- One of two side walls of a bench welding turntable. It carries one end of a tilting cradle.
- Datum: the tilt axis; forward and up are positive, in mm.
- Trunnion: 30 mm shank, 60 mm flange outside, four M5 on a 45 mm circle, the first straight ahead.
- Load: 1.46 kN down, centred 15 mm inboard of the wall's middle.
- Rail below: top at -223; M6 threads 22 mm outboard of the wall's inner face, at 15, -75, -165 and -255.
- A 40 mm wide copper bar swings over the wall from straight up to straight ahead, its underside 93 mm from the axis.
- Folded cover: corner at (-181, 86), then 30° from upright, back to 284 behind the axis.
- M6 screws: tie bar (-178, 45); lifting lug (-52, 55) and (-52, 14).
- Socket, M20x1: (-207, -198). M4 earth screw: (72, 12).
- Plugs for 32 mm holes: (-188, -170), (-245, -123), (-243, -170).
- Panels join it to the other wall, front and rear.
- 200 a year.

The wall is one flat outline with many holes and one fold, so I laser-cut it from 5 mm S235 and bend the foot outward. The foot reaches 33 mm from the inner face and puts the four rail screws where a key gets at them from above.

The trunnion's load sits 15 mm off the plate's middle: 1.46 kN x 15 mm = 22 N m. Even if only a strip as wide as the 60 mm flange took it, that is 22,000/(60 x 25/6) = 88 MPa, so 5 mm is enough.

The copper bar decides the front. I make the nose an arc of 86 mm about the tilt axis, which leaves 7 mm all the way round. Behind it the edge follows the cover, so the cover can lie on the wall.

Clearance holes come with the laser cut, and the small threads are tapped. The 30 mm seat waits until both walls are welded to their panels, and is then bored in line with its partner.

The part in OpenSCAD (millimetres):

```openscad
// Near wall. The inner face is x = 0 and outboard is -X; Y runs forward from the tilt axis, and z = 0 is the bench, 250 below that axis.

$fn = 96;
eps = 0.01;

function polar(radius, angle, about = [0, 0]) = about + radius * [cos(angle), sin(angle)];
function circle_of(radius, count, start = 0, about = [0, 0]) =
    [for (k = [0 : count - 1]) polar(radius, start + k * 360 / count, about)];
function arc(radius, start, end, about = [0, 0]) =
    let (steps = ceil(abs(end - start) / 2))
    [for (k = [0 : steps]) polar(radius, start + k * (end - start) / steps, about)];

clear_m6 = 6.6;
axis_z = 250;  // the tilt axis
pad_t = 5;
rail_h = 22;
rail_x = 135;
rail_top = pad_t + rail_h;
foot_screws = [for (k = [0 : 3]) 15 - k * 90];
inner = 113;
wall_t = 5;
wall_bend = 5;
nose_r = 86;  // the nose is round about the tilt axis, so the copper bar clears it by 7 at every tilt
front_lean = 16;
wall_top = axis_z + nose_r;
slope = 30;
corner_y = -181;
rear_y = -284;
kink_z = wall_top - (corner_y - rear_y) / tan(slope);
wall_low = rail_top + wall_t + wall_bend;  // where the foot's bend starts
nose_end = polar(nose_r, -front_lean, [0, axis_z]);
front_y = nose_end[0] - (nose_end[1] - wall_low) * tan(front_lean);
heel = 14;  // the wall's lower rear corner is cut back
foot_out = 146;
plug_d = 32;
plugs = [[-188, 80], [-245, 127], [-243, 80]];
socket_at = [-207, 52];
socket_d = 20;
tie_at = [-178, 295];
earth_screw_at = [72, 262];
cover_bend = 3;
lug_screws = [[-52, 305], [-52, 264]];
trunnion_d = 30;
trunnion_screws = circle_of(22.5, 4, 0, [0, axis_z]);

module discs(points, d) {
    for (p = points) translate(p) circle(d = d);
}

// The wall's outline, with y across and z up
module wall_outline() {
    polygon(concat(
        arc(nose_r, -front_lean, 90, [0, axis_z]),
        arc(cover_bend, 90, 180 - slope,
            [corner_y + cover_bend * tan((90 - slope) / 2), wall_top - cover_bend]),
        [
            [rear_y, kink_z],
            [rear_y, wall_low + heel],
            [rear_y + heel, wall_low],
            [front_y, wall_low]
        ]
    ));
}

module wall() {
    translate([-wall_t, 0, 0])
        rotate([90, 0, 90])
            linear_extrude(wall_t)
                difference() {
                    wall_outline();
                    discs(plugs, plug_d);
                    discs(concat([tie_at], lug_screws), clear_m6);
                    // tapped
                    discs(trunnion_screws, 5);
                    discs([earth_screw_at], 4);
                    discs([socket_at], socket_d);
                    // reamed
                    discs([[0, axis_z]], trunnion_d);
                }
}

// The section of the bent foot, with x across and z up
module foot_section() {
    bend_at = [-wall_t - wall_bend, wall_low];
    polygon(concat(
        [[inner - foot_out, rail_top]],
        arc(wall_bend + wall_t, -90, 0, bend_at),
        [[0, wall_low + 1], [-wall_t, wall_low + 1]],
        arc(wall_bend, 0, -90, bend_at),
        [[inner - foot_out, rail_top + wall_t]]
    ));
}

module foot() {
    difference() {
        translate([0, front_y, 0])
            rotate([90, 0, 0])
                linear_extrude(front_y - rear_y - heel)
                    foot_section();
        for (y = foot_screws)
            translate([inner - rail_x, y, rail_top - eps])
                cylinder(d = clear_m6, h = wall_t + 2 * eps);
    }
}

union() {
    wall();
    foot();
}
```
